A 6.8 kg bench instrument stands on this cover, which closes its underside; 100 are made a year. Its front and rear ends lie in rail grooves 1.9 mm wide whose floors are 378 mm apart, and it fits between posts 424 mm apart. From its centre, x to the right as seen from behind and y to the front, it is screwed up into M3 nuts in the side walls at (±201, ±140) mm, carries rubber feet on M3 screws at (±154, ±175), and must let a screwdriver reach 5.6 mm screw heads above it at (±160, ±35.5) and (±160, ±74.5). The instrument runs on 115 V mains, so the cover must be earthed: its inner face carries an M4 x 10 weld stud at (120, -165), for an 11 mm toothed washer and the earth wires' tag.

The feet sit 13.6 mm from the grooved ends, so the weight passes almost straight into the rails and a flat 1.5 mm sheet is enough. It is laser cut from 5052-H32 with no bends, and powder coated black, with its ends left bare for the grooves. The earth stud, which the program doesn't draw, is welded on before the coat. Its thread and a 13 mm circle round it are masked, because the toothed washer must bite on bare metal.

Hands lift the case by the cover's lower edges at its left and right sides. Left as the laser cuts them, these would be sharp under the fingers, so both get a 0.3 mm chamfer before the coat.

The blank is 423.2 x 377.2 mm. That leaves 0.4 mm at each edge, and the sheet has 0.4 mm of play in the groove's width.

The wall screws get 4 mm holes, 1 mm over their thread, to take up errors in bent walls and sawn rails. The feet get 4.2 mm holes for press-in nuts. Eight 9 mm holes pass a driver and the screw heads, so the units above can be released without taking the cover off.

The part in OpenSCAD (millimetres):

```openscad
// Bottom cover.

$fn = 96;

WIDTH = 432;
DEPTH = 410;
THIN = 1.5;
EDGE_R = 0.4;
EDGE_BREAK = 0.3;  // chamfer on the lower edges that hands lift by
RAIL_D = 19;
GROOVE_D = 3;
BLADE = 4;
FLANGE_HOLE = 11;
COVER_PITCH = 280;
FOOT_PITCH = [308, 350];
RAIL_L = WIDTH - 2 * BLADE;
PANEL_W = RAIL_L - 2 * EDGE_R;
COVER_L = DEPTH - 2 * (RAIL_D - GROOVE_D + EDGE_R);
CLINCH_HOLE = 4.2;
SLACK = 4;
SUPPLY_HOLES = 39;
ACCESS_D = 9;  // holes in the bottom cover under the supplies' screws
SUPPLY_GRID = [320, 110];
eps = 0.1;

// The corners of a rectangle about a point; two points where one side is 0.
function spread(dx, dy, at = [0, 0]) = [
    for (i = dx == 0 ? [0] : [-1, 1], j = dy == 0 ? [0] : [-1, 1])
        at + [i * dx / 2, j * dy / 2]
];

COVER_SCREWS = spread(RAIL_L - 2 * FLANGE_HOLE, COVER_PITCH);
SUPPLIES = spread(SUPPLY_GRID[0], SUPPLY_GRID[1]);
SUPPLY_SCREWS = [for (at = SUPPLIES) each spread(0, SUPPLY_HOLES, at)];

module holes(d, places) {
    for (p = places)
        translate([p[0], p[1], -eps])
            cylinder(d = d, h = THIN + 2 * eps);
}

module cover() {
    difference() {
        rotate([90, 0, 0])  // the section from left to right, with its lower corners chamfered
            linear_extrude(height = COVER_L, center = true)
                polygon([
                    [EDGE_BREAK - PANEL_W / 2, 0], [PANEL_W / 2 - EDGE_BREAK, 0],
                    [PANEL_W / 2, EDGE_BREAK], [PANEL_W / 2, THIN],
                    [-PANEL_W / 2, THIN], [-PANEL_W / 2, EDGE_BREAK]
                ]);
        holes(SLACK, COVER_SCREWS);
        holes(CLINCH_HOLE, spread(FOOT_PITCH[0], FOOT_PITCH[1]));
        holes(ACCESS_D, SUPPLY_SCREWS);
    }
}

cover();
```
